This tube carries two rotors of a spraying drone out from its body. Distances are from the drone's centre, along the tube.

- Two split clamps with 30 mm seats, each 10 mm wide, hold it at 88 and 136 mm. A 3 mm dowel stands up into it from below at 88 mm.
- A fork with a 30.1 mm socket takes its outer end, from 305 to 345 mm. Two upright M3 bolts cross the fork at 315 and 333 mm. The outer one sets the fork's angle.
- Two 7 mm cables run inside, and in one of the four tubes a 2 mm lead too.

At full thrust each rotor lifts 64 N, acting at 693 mm. Thrust varies all through the flight, and spray wets the tube. We need 400 a year, at low cost.

Clamps and fork fix the outside at 30 mm, so material and wall are what I choose. The moment is greatest at the outer clamp's edge: 128 N x (693 - 141) mm = 71 N m. With a 1.5 mm wall in 6061-T6 that makes 78 MPa, a third of yield. A 1 mm wall would bring 110 MPa, and even that would last in plain tube, as the alloy's fatigue strength of roughly 95 MPa is for stress that swings so far each way. The inner fork bolt's hole decides. It pierces the top and bottom of the tube, where 128 N x (693 - 315) mm = 48 N m makes 53 MPa, and the hole's edge about trebles that to 159. If thrust swings between nothing and full, that is 80 MPa each way, more than the 73 or so that Goodman's line allows the alloy on top of an equal steady load. But the hole lies 10 mm inside the fork's socket, which takes the moment off the tube over 40 mm. If the socket's pressure grows evenly from its middle toward both ends, 41 N m are left in the tube at the hole, which makes 68 MPa each way. The margin is thin. With a 1 mm wall it would be 97 MPa each way, and the tube would crack in time. Carbon would be lighter but dearer.

The tube is sawn to 263 mm, which starts it 6 mm inside the dowel and fills the fork's socket. The 27 mm bore leaves room for the cables. Three places are drilled. The dowel's hole, 3.1 mm, goes through the lower wall only. The inner fork bolt has 3.4 mm of clearance hole, and the outer one 3.1 mm, because that bolt clocks the fork. Anodising protects the tube from the spray.

The model, in FreeCAD:

```python
"""Root tube. z runs outward from its inner end, which lies 82 mm from the drone's centre, and x points down."""

import FreeCAD as App
import Part
from FreeCAD import Vector

FORK_R = 365
CLEAR = {3: 3.4, 4: 4.5, 5: 5.5}
FIT_HOLE = 3.1  # for an M3 screw or a 3 mm dowel that clocks a tube
CLAMP_R = (88, 136)
ROOT_D, ROOT_WALL, ROOT_FROM = 30, 1.5, 82
FORK_ROOT_END = -60
FORK_SEAT = 40
FORK_BOLTS = (-50, -32)

ROOT_L = FORK_R + FORK_ROOT_END + FORK_SEAT - ROOT_FROM
FORK_HOLES = list(zip(FORK_BOLTS, (CLEAR[3], FIT_HOLE)))
ROOT_HOLES = [(CLAMP_R[0] - ROOT_FROM, FIT_HOLE, False), *[(FORK_R + x - ROOT_FROM, size, True) for x, size in FORK_HOLES]]


def tube(d, wall, length, holes):
    part = Part.makeCylinder(d / 2, length).cut(Part.makeCylinder(d / 2 - wall, length))
    for z, size, through in holes:
        start = d / 2 + 1  # 1 mm clear of the tube
        depth = 2 * start if through else start
        part = part.cut(Part.makeCylinder(size / 2, depth, Vector(start, 0, z), Vector(-1, 0, 0)))
    return part


result = tube(ROOT_D, ROOT_WALL, ROOT_L, ROOT_HOLES)
Part.show(result)
```
